Design the carriage that joins a covered linear slide to the table above it. Heights h count from the slide's underside, a across from its centre, u along from the carriage's middle.

Four rail blocks have their tops at h 18, centred at u ±24, a ±27, each with M3 threads on a 20 mm square. A fixed cover spans the slide: its underside is at h 26, and screw bosses start at a ±52.5 above h 21. Its skirts end at h 17.5, over body walls that reach h 11.5, out to a ±60. The slide stands on a deck at h 0. The table lies at h 33, with M5 screws at u ±35, a ±66 and 4 mm pins at u 0, a ±66. A belt clamp under the middle, top at h 22.5 and within a ±12, has M3 threads at u −28 and −2. At one end of the travel the carriage's middle also passes over the belt's pulley, 23 mm across, top at h 21.5. A sensor flag needs M3 on the end at u −49, a −18, h 21.25. Load: 90 N down, perhaps all on one side, and 120 N along. 300 a year.

The table has to be carried round a fixed cover, through a 6 mm gap on each side. The shape is the same along its whole length, so it is a 98 mm length of 6063 extrusion, milled where it lies on the blocks and where the table lies on it.

Wings 4 mm thick pass through the gaps with 1 mm above and below. Outside, they join 10 mm cheeks that rise to h 33. With all 90 N on one cheek, 15 mm from the thick middle, a wing sees 1,350 / (98 x 4² / 6) = 5 MPa.

The middle tops out at h 25, 1 mm under the cover. A tunnel 26 mm wide takes the belt clamp, and clears the pulley by 1 mm above and 1.5 mm on each side. The block screws are counterbored, because heads on top would strike the cover, and the clamp's screws are countersunk for the same reason. The cheeks take M5 threads 10 mm deep and the table's pins.

The model, in CadQuery:

```python
"""Saddle."""

import cadquery as cq

PITCH = {3: 0.5, 4: 0.7, 5: 0.8, 6: 1.0}  # ISO metric coarse
CLEARANCE = {3: 3.4, 4: 4.5, 5: 5.5, 6: 6.6}
COUNTERBORE = {3: 6, 4: 8, 5: 9.5, 6: 11}
COUNTERSINK = 2.24  # ISO 10642 head over thread diameter
DOWEL_D = 4
DOWEL_IN = 7
DOWEL_PAST = 1
BLOCK_TOP = 13
BLOCK_HOLES = 20
SLIDE_INSIDE = 41
RAIL_A = 27
SENSOR_A = 26
FLAG_H = 16.25
FLAG_ARM = 8
POST_SCREWS = 26
X_CARRIAGE_L = 98
X_BLOCKS = 48
Y_WALL_H = 11.5
Y_SKIRT_Z = 17.5
Y_PAD = 5
Y_POST_U = -15
Y_COVER_PORT = (55.5, 24)
SADDLE_W, SADDLE_CHEEK, SADDLE_LOW, SADDLE_TOP, SADDLE_SCREWS = 142, 10, 2, 33, 70
SADDLE_ROOF, SADDLE_TUNNEL, SADDLE_PLAY = 25, 22.5, 1


def grid(dx, dy, x=0, y=0):
    """The corners of a rectangle, or the ends of a line, about x, y."""
    return [(x + i, y + j) for i in sorted({-dx / 2, dx / 2}) for j in sorted({-dy / 2, dy / 2})]


def block_holes(apart):
    return [hole for block in grid(apart, 2 * RAIL_A) for hole in grid(BLOCK_HOLES, BLOCK_HOLES, *block)]


SADDLE_HOLES = grid(SADDLE_SCREWS, SADDLE_W - SADDLE_CHEEK)
SADDLE_DOWELS = grid(0, SADDLE_W - SADDLE_CHEEK)


def tap(spots, size, depth):
    """A blind thread over its tapping hole."""
    return spots.cboreHole(size - PITCH[size], size, depth, depth + 2 * PITCH[size])


SADDLE_SEAT = (13, SLIDE_INSIDE + 1, Y_PAD + BLOCK_TOP)  # on the rail blocks: from a, to a, at h


def saddle_section(stock=0):
    """Its wings pass under the cover's skirts and rise as two cheeks; the die leaves stock on its seats and on the cheeks."""
    edge, cheek, top, (inner, outer, seat) = SADDLE_W / 2, SADDLE_W / 2 - SADDLE_CHEEK, SADDLE_TOP + stock, SADDLE_SEAT
    wing, roof = (Y_WALL_H + SADDLE_PLAY, Y_SKIRT_Z - SADDLE_PLAY), Y_COVER_PORT[0] - 4.5
    half = [(roof, SADDLE_ROOF), (roof, wing[1]), (cheek, wing[1]), (cheek, top), (edge, top), (edge, SADDLE_LOW), (cheek, SADDLE_LOW), (cheek, wing[0]), (outer, wing[0]), (outer, seat - stock), (inner, seat - stock), (inner, SADDLE_TUNNEL)]
    return cq.Workplane("YZ").polyline(half + [(-a, h) for a, h in half[::-1]]).close()


seat = SADDLE_SEAT[2]
saddle = saddle_section().extrude(X_CARRIAGE_L / 2, both=True)
saddle = (
    saddle.copyWorkplane(cq.Workplane("XY", origin=(0, 0, SADDLE_ROOF)))
    .pushPoints(block_holes(X_BLOCKS))
    .cboreHole(CLEARANCE[3], COUNTERBORE[3], SADDLE_ROOF - seat - 3, SADDLE_ROOF - seat)
    .pushPoints(grid(POST_SCREWS, 0, Y_POST_U))
    .cskHole(CLEARANCE[3], COUNTERSINK * 3, 90, SADDLE_ROOF - SADDLE_TUNNEL)
)

cheeks = saddle.copyWorkplane(cq.Workplane("XY", origin=(0, 0, SADDLE_TOP)))
saddle = tap(cheeks.pushPoints(SADDLE_HOLES), 5, 10)
# For pins that are pressed into the piece.
saddle = saddle.pushPoints(SADDLE_DOWELS).hole(DOWEL_D, DOWEL_IN + DOWEL_PAST)

flag = cq.Workplane("ZY", origin=(-X_CARRIAGE_L / 2, FLAG_ARM - SENSOR_A, Y_PAD + FLAG_H))
saddle = tap(saddle.copyWorkplane(flag).pushPoints([(0, 0)]), 3, 6)

result = saddle
```
